A drone's battery is strapped onto a flat laminate roof and must neither slide nor be dented by what stands on that roof.

- Battery load: 25 N down, plus sideways jerks in flight and in crashes.
- Roof: at least 34 wide from y = 22 to -30 and 27.5 behind that. Datum is the body's centre, y forward, millimetres.
- Screw heads 5.7 across and 1.65 high stand at (±14.7, -27.3) and (±12, -80.5).
- A camera mount on the roof reaches back to y = 22.5.
- Three lightening windows should stay open: a diamond from (0, -27.5) to (0, -55), 7.2 wide at y = -37.5; and one leaf on each side with corners at (±8.8, 12), (±9, -9), (±3.2, -25.5) and (±2.4, -8).
- Rain, mud and sun.
- 1,000 a year, fitted by hand in seconds.

Grip and weather point to rubber, and EPDM stands sun and rain. A flat shape at this volume needs only a steel-rule die, which cuts outline and windows in one stroke. Self-adhesive sheet makes fitting quick and needs no holes in the roof.

The pad is 3 mm thick. The screw heads are 1.65 mm high, so the battery rides 1.35 mm above them before the rubber gives.

In plan it runs about 82 mm, from just behind the camera mount to y = -62.5, and supports the pack over most of its length. It draws in to about 21 mm wide beside the front two screw heads and passes them with about 1.5 mm to spare, and it ends 15 mm short of the rear two, so all four can be undone with the pad in place. The roof's three windows are repeated in the rubber, which keeps them open and saves mass.

The model, in CadQuery:

```python
"""Battery pad."""

import math
import cadquery as cq

PAD_T = 3
LEAF_WINDOW = [(8.8, 12, 1.1), (9, -9, 30), (3.2, -25.5, 1.3), (2.4, -8, 25)]
DIAMOND_HALF = [(0, -27.5, 1.2), (3.6, -37.5, 4), (0, -55, 1.1)]
PAD_HALF = [(0, 11, 3), (8, 20.5, 2), (13, 14, 3), (13.5, -4, 30), (15.2, -17, 3), (10.3, -25, 3), (10.6, -45, 15), (4, -62.5, 4)]


def whole(half):
    """The right half of an outline, and its mirror image."""
    return half + [(-x, y, r) for x, y, r in half[::-1] if x]


def outline(corners):
    """The closed wire of straight edges that meet in rounded corners."""
    turns = []
    for before, (x, y, r), after in zip(corners[-1:] + corners[:-1], corners, corners[1:] + corners[:1]):
        at = cq.Vector(x, y)
        a, b = (cq.Vector(*before[:2]) - at).normalized(), (cq.Vector(*after[:2]) - at).normalized()
        half = math.acos(max(-1, min(1, a.dot(b)))) / 2
        run = r / math.tan(half)
        turns.append((at + a * run, at + (a + b).normalized() * (r / math.sin(half) - r), at + b * run))
    last = turns[-1][2]
    sketch = cq.Workplane("XY").moveTo(last.x, last.y)
    for start, middle, end in turns:
        sketch = sketch.lineTo(start.x, start.y).threePointArc((middle.x, middle.y), (end.x, end.y))
    return sketch.close()


def flipped(corners, sx, sy):
    return [(sx * x, sy * y, r) for x, y, r in corners]


def roof_windows():
    return [whole(DIAMOND_HALF), LEAF_WINDOW, flipped(LEAF_WINDOW, -1, 1)]


pad = outline(whole(PAD_HALF)).extrude(PAD_T)
for window in roof_windows():
    pad = pad.cut(outline(window).extrude(PAD_T))

result = pad
```
